Between the handle and the latching pawl of a breaker pole, this part passes on a push of about 27 N (estimate) while both ends swing, 20,000 times in dry air at up to 40 °C. Measured from the case's seam toward its cover, the handle has a blind 1.55 mm hole that opens at 4 mm and ends at the seam, and the pawl, between 1.2 and 3 mm, has a 1.55 mm hole right through; the holes are 15 mm apart, moving indicator flags cross the way between them up to 4.15 mm from the seam, and the cover's wall stands at 7.1 to 7.5 mm. It is laid in from the cover side just before the case is closed, and 1.5 million are needed a year.

Two holes that open to the same side, with moving flags between them, call for a staple: two legs and a back that runs over the flags. I bend it from one piece of 1.4 mm stainless spring wire, so the legs are also the pivots and no pins have to be fitted.

- **Back:** its centre lies 6.2 mm from the seam. That leaves 1.35 mm to the flags and 0.2 to 0.6 mm to the cover, which is too little for the legs to leave their holes, so they need no heads or clips.
- **Legs:** they end 0.5 mm from the seam, so they pass right through the pawl and don't touch the bottom of the handle's hole.
- **Wire:** the push acts about 4.1 mm beside the back and bends it. The stress is 27 x 4.1 / (π x 1.4³ / 32) = 410 MPa, low for spring wire. Wire of 1 mm would give 1.4⁴, nearly four times, as much under load.
- **Bends:** 2.1 mm inside radius.

The model, in OpenSCAD:

```openscad
// Link. Z is 0 at the case's seam and falls toward the cover; X starts at the leg in the handle.

$fn = 96;

HANDLE_AT = [60.5, -12.4];
CRANK_R = 5;
CRANK_ANGLE = 36;  // switched on, the link stands 25 degrees past dead centre and holds the bar that joins three poles' handles with 0.2 Nm, all three links together
PIVOT = [45.5, 4];
PAWL_ARM = 3.2;
PAWL_TAIL = 6.6;
PAWL_SLACK = 15;  // switched off, the tail stands clear, so that the latch drops in
HOOK_R = 8.8;
HOOK_ANGLE = -28;
LINK_D = 1.4;
LINK_Z = -6.2;
WIRE_BEND = 2;

function polar(radius, angle) = radius * [cos(angle), sin(angle)];

PAWL_AT = polar(HOOK_R, HOOK_ANGLE) + polar(PAWL_TAIL, HOOK_ANGLE + 90);
PAWL_REST = HOOK_ANGLE - 90 + PAWL_SLACK;
CRANK_AT = polar(CRANK_R, CRANK_ANGLE);
LINK_END = PIVOT + PAWL_AT + polar(PAWL_ARM, PAWL_REST);
LINK_WAY = LINK_END - HANDLE_AT - CRANK_AT;
LINK_LENGTH = norm(LINK_WAY);
LINK_TOP = -0.5;
BEND_R = WIRE_BEND * LINK_D;
eps = 0.01;

module leg() {
    bottom = LINK_Z + BEND_R - eps;
    translate([0, 0, bottom])
        cylinder(d = LINK_D, h = LINK_TOP - bottom);
}

module bend(start) {
    rotate([90, 0, 0])
        rotate([0, 0, start])
            rotate_extrude(angle = 90)
                translate([BEND_R, 0])
                    circle(d = LINK_D);
}

module link() {
    for (x = [0, LINK_LENGTH])
        translate([x, 0, 0])
            leg();

    translate([BEND_R, 0, LINK_Z + BEND_R])
        bend(180);
    translate([LINK_LENGTH - BEND_R, 0, LINK_Z + BEND_R])
        bend(270);

    translate([BEND_R - eps, 0, LINK_Z])
        rotate([0, 90, 0])
            cylinder(d = LINK_D, h = LINK_LENGTH - 2 * BEND_R + 2 * eps);
}

link();
```
